A floorless pine box sits on a raised bed, and this part joins its walls at each low rear corner and keeps the box in place on the bed. Heights are from the bed's rim; distances are from the corner where the planks' inner faces meet.

- Two courses of planks, each 70 mm high, lie against two adjacent sides.
- Their 3.5 mm screws enter 20 mm deep, 21 mm from the corner: at 32.5 and 102.5 mm on the left side, 37.5 and 107.5 mm on the right, seen from inside the box at either corner.
- The bed's inner wall faces stand 10 mm in from the planks' inner faces. Allow about 2 mm of play.
- The frame must be fixable to one of the bed's walls at each corner, from inside, with a 4 mm screw.
- At the left corner a folded stick passes overhead, its lowest point at 134.8 mm.
- Outdoors, always damp. 6,000 a year; one design for both corners.

The post has to take screws from two sides and still reach into the bed, so I make it from 40 mm square planed pine, crosscut and routed. The screws reach 20 mm in and end near the middle; 40 mm leaves solid wood behind them. Pilot holes, 2.4 mm wide and 22 deep, follow the given heights. The 5 mm step between the two sides lets the pilot holes pass each other.

The lowest 20 mm becomes a foot. I cut 12 mm off the two plank sides there, which clears the bed's walls by 2 mm and leaves 28 mm square. A 4.5 mm hole through the middle of the foot takes the screw into the bed's wall.

Total length is 153 mm, so the top stands 133 mm above the rim and the folded stick clears it by nearly 2 mm. The holes suit either rear corner when the post is turned, so there is no left and right version.

Pine rots in constant damp, soonest at the foot's end grain, and a walnut-brown stain alone doesn't prevent that. So each post is dipped whole in a wood preservative fit for planting beds. I have this done after drilling, so that the preservative also wets the holes and the foot's cut faces. The post then dries before it is stained and fitted.

The model, in CadQuery:

```python
"""Rear post. z = 0 is the foot's underside, 20 mm below the bed's rim; the planks lie on the faces x = 0 and y = 0."""

import cadquery as cq

PLANK_H = 70
PLANK_T = 15
BED_WALL, FOOT_PLAY = 25, 2  # the posts end in feet that locate in the bed's 1120 x 350 opening
FOOT_H = 20
FOOT_HOLE = 4.5  # for screwing each foot to the bed's wall from inside
COURSES = [FOOT_H + (n + 0.5) * PLANK_H for n in range(3)]
POST_W, POST_R, REAR_POST_H = 40, 2, 153
FOOT_W = PLANK_T + POST_W - BED_WALL - FOOT_PLAY
SCREW_IN = 36  # wall screws, from the box's corner
STAGGER = 2.5  # one above and one below the plank's middle, so that they pass each other in the post
POST_PILOT = (2.4, 22)

POST_HOLE_IN, FOOT_HOLE_IN = SCREW_IN - PLANK_T, POST_W - FOOT_W / 2
height = REAR_POST_H
courses = 2

post = (
    cq.Workplane("XY")
    .box(POST_W, POST_W, height, centered=False)
    .edges("|Z")
    .fillet(POST_R)
    .cut(cq.Workplane("XY").box(POST_W, POST_W - FOOT_W, FOOT_H, centered=False))
    .cut(cq.Workplane("XY").box(POST_W - FOOT_W, POST_W, FOOT_H, centered=False))
)

pilots_y = (
    cq.Workplane("XZ")
    .pushPoints([(POST_HOLE_IN, z - STAGGER) for z in COURSES[:courses]])
    .circle(POST_PILOT[0] / 2)
    .extrude(-POST_PILOT[1])
)
pilots_x = (
    cq.Workplane("YZ")
    .pushPoints([(POST_HOLE_IN, z + STAGGER) for z in COURSES[:courses]])
    .circle(POST_PILOT[0] / 2)
    .extrude(POST_PILOT[1])
)
foot_hole = (
    cq.Workplane("XZ")
    .center(FOOT_HOLE_IN, FOOT_H / 2)
    .circle(FOOT_HOLE / 2)
    .extrude(-POST_W)
)

# Once drilled, the post is dipped in wood preservative, dried and then stained.
result = post.cut(pilots_y).cut(pilots_x).cut(foot_hole)
```
